Above the window of a drinks kiosk, a band closes the front and both front corners up to the roof. Please design that band.

Measure from the upper edge of the window's opening, the front face and the centre plane. The roof's top is 125 mm up. The roof is a 2 mm plate that lies inside the band, flush with its top edge, and is welded to it. The cabinet is 1,500 mm wide with 55 mm outside corner radii. The side skins start 65 mm behind the front face and are welded to the band's ends.

The window overlaps the band's lowest 28 mm and is held there by 25 mm foam tape. It weighs about 16 kg, shared with tape on its other three edges, 5.8 m of tape in all. No frame tube touches the band's lower edge. The kiosk stands indoors, and the band is in full view. Yearly need: 120.

Two corner pieces and a flat would put two welds in the most visible strip of the cabinet. One strip, 125 mm high and about 1,580 mm long when flat, avoids them. It is laser-cut from 2 mm DC01 and rolled at both ends to a 55 mm outside radius.

I leave the lower edge without a fold. A fold would have to follow the rolled corners, and the window covers that edge, so no customer's hand meets it. The edge is free over the 1,390 mm between the corners, but the roof plate stiffens the band 123 mm above it, and the bonded window steadies it once fitted.

The window's weight needs the tape on all four edges. Foam tape bears about 0.0017 MPa of lasting shear. If the band carried all 157 N on its 1.58 m of tape, the shear would be 157 / (1,580 × 25) = 0.004 MPa, and the tape would creep. Shared by all 5.8 m, it is 157 / (5,800 × 25) = 0.0011 MPa, which holds. The cut edges are broken by 0.3 mm, so that the coating holds on them.

The model, in build123d:

```python
"""Roof band. z runs up from the upper edge of the window's opening, and x from the centre plane; the front face lies at y = -645. The cut edges are drawn sharp."""

import math
from build123d import *

THIN, SKIN, THICK, HEAVY = 1.5, 2, 3, 4
BEND_R = {THIN: 2, SKIN: 2.5, THICK: 4, HEAVY: 5}
WIDTH, DEPTH, HEIGHT, CORNER_R = 1500, 1290, 2000, 55
SIDE, BACK = WIDTH / 2, DEPTH / 2
FRONT = -BACK
ROOF_BAND_Z = 1875
SEAM_Y = -580  # the rolled corners end and the side skins begin


def outline(points):
    """A face through points (u, v); a third number rounds that corner."""
    runs = []
    for k, p in enumerate(points):
        here = Vector(*p[:2])
        if len(p) < 3 or not p[2]:
            runs.append([here])
            continue
        a, b = ((Vector(*q[:2]) - here).normalized() for q in (points[k - 1], points[(k + 1) % len(points)]))
        half = math.acos(a.dot(b)) / 2
        runs.append([here + a * (p[2] / math.tan(half)), here + (a + b).normalized() * (p[2] / math.sin(half) - p[2]), here + b * (p[2] / math.tan(half))])
    edges = []
    for run, following in zip(runs, runs[1:] + runs[:1]):
        if len(run) == 3:
            edges.append(Edge.make_three_point_arc(*run))
        if (following[0] - run[-1]).length > 1e-6:
            edges.append(Edge.make_line(run[-1], following[0]))
    face = Face(Wire(edges))
    return face if face.normal_at().Z > 0 else -face


def bent(points, t, r=None):
    """The section of a folded strip: one face runs through the points, and the metal lies to their left."""
    r, line = r or BEND_R[t], [Vector(*p) for p in points]
    ways = [(b - a).normalized() for a, b in zip(line, line[1:])]
    near, far = [], []
    for p, a, b in zip(line, ways[:1] + ways, ways + ways[-1:]):
        turn = a.cross(b).Z
        q = p + Vector(-a.Y - b.Y, a.X + b.X) * (t / (1 + a.dot(b)))
        radii = (0, 0) if abs(turn) < 1e-9 else (r + t, r) if turn > 0 else (r, r + t)
        near.append((p.X, p.Y, radii[0]))
        far.append((q.X, q.Y, radii[1]))
    return outline(near + far[::-1])


def sweep_section(section, plane, start, end, mode=Mode.ADD):
    """Extrudes a section along a plane's normal, from start to end."""
    extrude(plane.offset(start) * section, amount=end - start, dir=plane.z_dir, mode=mode)


def wrap(end_y, out=0, t=SKIN):
    """The plan of a strip that runs round both front corners."""
    x, y = SIDE + out, FRONT - out
    return bent([(-x, end_y), (-x, y), (x, y), (x, end_y)], t, CORNER_R + out - t)


with BuildPart() as band:
    sweep_section(wrap(SEAM_Y), Plane.XY, 0, HEIGHT - ROOF_BAND_Z)

result = band.part
```
